- Job: closes the top and sides of a bench power supply, lets cooling air in, and lifts off for service.
- Datum: bench at z = 0, middle of the case at x = y = 0, front towards -y.
- It goes over a tray 250 mm wide outside, whose side walls end at z = 76. M4 nuts sit in both walls at z = 30, y = -162, 0 and 162.
- Two end frames have shoulders 375 mm apart, 260 mm wide and reaching z = 152. Their spigots, 244 mm wide, enter the shell up to z = 147.5.
- A transformer inside reaches z = 139.
- A rear fan draws 30 m³/h, which should enter from both sides in the front half, above the tray walls.
- IP20; wiped with dilute isopropanol; 15 to 35 °C.
- An M4 earth stud goes in the right side at y = -162, z = 92.
- 200 a year.

One sheet folded to a U covers three sides with two bends. I use 1.5 mm 5052-H32, which folds well at a 3.5 mm inside radius, punched and then powder-coated against wiping.

The cover is 374.2 mm long, leaving 0.4 mm at each shoulder. Inside it is 251 mm wide and its top is at z = 148, so it clears the tray's walls and the tops of the spigots by 0.5 mm for bend scatter and paint. Its sides come down to z = 16, past the screws. The screw holes are upright slots, 6 x 4.5 mm, which take up scatter in the folded height.

Air enters through 18 slots in each side, 40 x 3 mm at 8 mm pitch, between z = 88 and 128. Together they open about 42 cm², so 30 m³/h passes at 2 m/s, and 3 mm keeps fingers out. A single 4 mm hole in the right side takes the earth stud. Powder coat insulates, and a coat over the stud's seat could leave the cover unearthed. So the stud is pressed in before coating, and its thread and a ring 12 mm across round it are masked on the inside, where the earth nut bears. The nut is 8 mm across its corners, so all of it sits on bare metal. The model shows only the hole; the stud and the masking are just a comment in the program, and must still go on the drawing for the shop that presses and coats the cover.

CAD program (CadQuery, mm):

```python
"""Cover."""

import cadquery as cq

WIDTH, HEIGHT, DEPTH = 260, 152, 419
CLEAR = {3: 3.4, 4: 4.5, 5: 5.5, 6: 6.6}
STUD_D = 4
BEZEL_H = 146
BEZEL_DEPTH = 22
SPIGOT = (244, 137, 5)
MID_Z, SHOULDER_Y = HEIGHT - BEZEL_H / 2, DEPTH / 2 - BEZEL_DEPTH
CASE_L = 2 * SHOULDER_Y - 0.8
CASE_PLAY = 0.5  # between spigot, tray and cover, for the bends' scatter and the powder coat
COVER_T, COVER_R, COVER_EDGE_Z = 1.5, 3.5, 16
TRAY_T = 2.5
WALL_X = SPIGOT[0] / 2 + CASE_PLAY
TRAY_W = 2 * (WALL_X + TRAY_T)
COVER_W, COVER_TOP = TRAY_W + 2 * (CASE_PLAY + COVER_T), MID_Z + SPIGOT[1] / 2 + CASE_PLAY + COVER_T
COVER_SLOT = (6, CLEAR[4])
COVER_SCREWS = [(y, 30) for y in (-162, 0, 162)]  # y, z
VENT, VENT_AT, VENT_PITCH, VENT_COUNT = (40, 3), (-80, 108), 8, 18  # air inlets in both sides
COVER_EARTH = (-162, 92)  # y, z; stud pressed in before coating, its thread and a 12 mm ring inside masked


def channel(wide, web_z, edge_z, thick, radius):
    """A sheet folded to a U along the case, with the outside of its web at web_z."""
    base = cq.Workplane("XY", origin=(0, 0, edge_z))
    height = web_z - edge_z
    outside = base.box(wide, CASE_L, height, centered=(True, True, False)).edges("|Y and >Z").fillet(radius + thick)
    inside = (
        base.box(wide - 2 * thick, CASE_L, height - thick, centered=(True, True, False))
        .edges("|Y and >Z")
        .fillet(radius)
    )
    return outside.cut(inside)


screw_slots = cq.Workplane("YZ").pushPoints(COVER_SCREWS).slot2D(*COVER_SLOT, angle=90).extrude(WIDTH, both=True)
vents = (
    cq.Workplane("YZ")
    .center(*VENT_AT)
    .rarray(VENT_PITCH, VENT_PITCH, VENT_COUNT, 1)
    .slot2D(*VENT, angle=90)
    .extrude(WIDTH, both=True)
)

cover = (
    channel(COVER_W, COVER_TOP, COVER_EDGE_Z, COVER_T, COVER_R)
    .cut(screw_slots)
    .cut(vents)
    .copyWorkplane(cq.Workplane("YZ", origin=(COVER_W / 2, 0, 0)))
    .pushPoints([COVER_EARTH])
    .hole(STUD_D, COVER_T)
)

result = cover
```
